The drive at the left hip of a leg orthosis is covered by two halves. This is the half beside the patient. Positions are from the hip axis, depths from the drive's side plate toward the patient.

- The other half's rim runs from 75 mm ahead to 302 mm behind, and from 42 mm below to 227 mm above. It ends 2.3 mm behind the plate's face.
- M4 threads in the plate, behind and above the axis: 70 and 48, 205 and 68, 240 and 140 mm.
- A 44 mm round boss comes through at the axis and carries the hip pad, whose plate starts at 26 mm depth. The pad's force must not reach this part.
- The plate runs out at the rear edge, 92 to 178 mm up. Leads up to 13 mm off it enter there too, 86 to 126 mm up.
- The thigh swings below, from 20° back to 30° forward; no finger may be caught. With the thigh upright, the top of its neck lies 50 mm below the axis, from 22 mm ahead to 30 mm behind, and the neck reaches 16 mm depth.
- 24 a year.

At 24 a year a mould for this shape would never pay, so it is printed in PA12 and painted. Printing also allows bosses and cut-outs without regard to draft.

The lid is a shallow tray with a 3 mm wall that follows the other half's outline and leaves a 0.6 mm seam. Its outer face lies at 25 mm, 1 mm clear of the pad's plate, and a 47 mm hole leaves 1.5 mm round the boss. So the pad never leans on it. The outline's edges toward the patient are rounded by 16 mm; the cut for the thigh's neck leaves square ones in the face, which must be sanded round before painting.

Three 14 mm bosses reach down to the side plate. Each screw head sinks to a floor 4 mm thick, so the screws clamp solid nylon and not the thin face.

Where the thigh's neck swings, all that would lie more than 7 mm below the axis is cut away, from the front edge to 70 mm behind the axis and right through the face. A cut that stopped at 20 mm depth would leave a lip there, and with the thigh 30° forward the neck would come within 8 mm of it, where a finger needs 25 mm. The neck's front corner then stands 32.3 mm below the axis, so the cut leaves 25 mm to the neck through the whole swing. It also opens the boss's hole at the bottom.

Three places beside this half can still crush a finger, and their designers are asked to mend them before the drive runs. The other half needs the same cut. The side plate's lower edge, which the neck nears to 10 mm at 20° back, needs a guard of its own; it must also cover the boss's 62 mm foot on that plate, which the neck passes at 19 mm. The hip pad's plate reaches 22.5 mm below the axis, and the neck nears it to 20 mm at 30° forward; it must end 15 mm below the axis, which leaves 25 mm.

A notch at the rear lets plates and leads in.

The model, in build123d:

```python
"""Left hip lid.

The origin lies on the hip axis, midway between the drive's two side plates; x runs away from the patient, y backward, z up.
The face that depths are measured from lies at x = -40, and depth runs toward -x.
"""

import functools
from build123d import *

X = Vector(1, 0, 0)
Z = Vector(0, 0, 1)
CUT = Mode.SUBTRACT
LOW = (Align.CENTER, Align.CENTER, Align.MIN)
CLEAR = {3: 3.4, 4: 4.5, 5: 5.5, 6: 6.6, 8: 9, 10: 11, 12: 13.5}
WHITE = "white paint"


def outline(*corners, on=Plane.XY):
    """A sketch through corners (u, v) or (u, v, corner radius)."""
    with BuildSketch() as sketch:
        Polygon(*[c[:2] for c in corners], align=None)
        for corner in corners:
            if len(corner) > 2 and corner[2]:
                fillet(sketch.vertices().sort_by_distance((*corner[:2], 0))[0], corner[2])
    return on * sketch.sketch


def block(x0, x1, y0, y1, z0, z1, mode=Mode.ADD):
    with Locations(((x0 + x1) / 2, (y0 + y1) / 2, (z0 + z1) / 2)):
        Box(abs(x1 - x0), abs(y1 - y0), abs(z1 - z0), mode=mode)


def boss(d, at, way, length, mode=Mode.ADD):
    with Locations(Plane(Vector(*at), z_dir=way).location):
        Cylinder(d / 2, length, align=LOW, mode=mode)


def holes(d, spots, depth, way=Z):
    with Locations(*[Plane(Vector(*at), z_dir=way).location for at in spots]):
        Cylinder(d / 2, depth, align=LOW, mode=CUT)


PIECES = {}


def listed(name, entry):
    def note(function):
        make = functools.cache(function)
        make.piece, PIECES[name] = name, entry
        return make
    return note


def made(name, material, finish, **more):
    return listed(name, {"folder": name.lower().replace(" ", "_"), "material": material, "finish": finish, **more})


PLATE = 8
OUTER = 32
HIP_COVER_SCREWS = [(70, 48), (205, 68), (240, 140)]
COVER_HALF, COVER_WALL, COVER_EDGE, COVER_SEAM = 65, 3, 16, 38
HIP_SKIN = [(-72, -14, 30), (-23, -42, 40), (26, -42, 40), (302, 76, 30), (302, 190, 30), (245, 228, 30), (-45, 200, 50), (-76, 80, 200)]


def cover_half(skin, s, part, screws, seat):
    """The outer shell or the inner lid of a leg cover on side s, with bosses down to the plate at seat."""
    for wall, mode in ((0, Mode.ADD), (COVER_WALL, CUT)):
        with BuildPart() as body:
            with BuildSketch(Plane.YZ):
                add(outline(*skin))
                if wall:
                    offset(amount=-wall)
            extrude(amount=COVER_HALF - wall, both=True)
            fillet([e for f in body.faces().filter_by(Axis.X) for e in f.edges()], COVER_EDGE - wall)
        add(body.part, mode=mode)
    out = s if part == "shell" else -s
    block(-s * COVER_SEAM + 0.3 * out, -100 * out, -500, 500, -500, 500, CUT)
    for at in screws:
        boss(14, (out * seat, *at), X * out, COVER_HALF - 1 - seat)
    holes(CLEAR[4], [(out * seat, *at) for at in screws], 4, X * out)
    holes(9, [(out * (seat + 4), *at) for at in screws], 30, X * out)


@functools.cache
def hip_cover(side, part):
    @made(f"{side.title()} hip {part}", "PA12", WHITE)
    def make():
        s = 1 if side == "left" else -1
        with BuildPart() as cover:
            cover_half(HIP_SKIN, s, part, HIP_COVER_SCREWS, OUTER + PLATE)
            block(-70, 70, -80, 70, -50, -7, CUT)  # the thigh's neck swings here, with 25 left for a finger; right through the face
            block(-s * 55, s * 41, 270, 310, 84, 182, CUT)  # hip plates and cables
            holes(47, [(-70, 0, 0)], 140, X)  # round the pad's boss in this half; the other half has the same hole
            if part == "shell":
                extrude(outline((-20, 120, 12), (110, 120, 40), (215, 160, 20), (270, 160, 8), (235, 203, 15), (-20, 180, 12), on=Plane.YZ.offset(s * (COVER_HALF - 1))), 2.5, dir=X * s)  # raised band
        return cover.part
    return make


result = hip_cover('left', 'lid')()
```
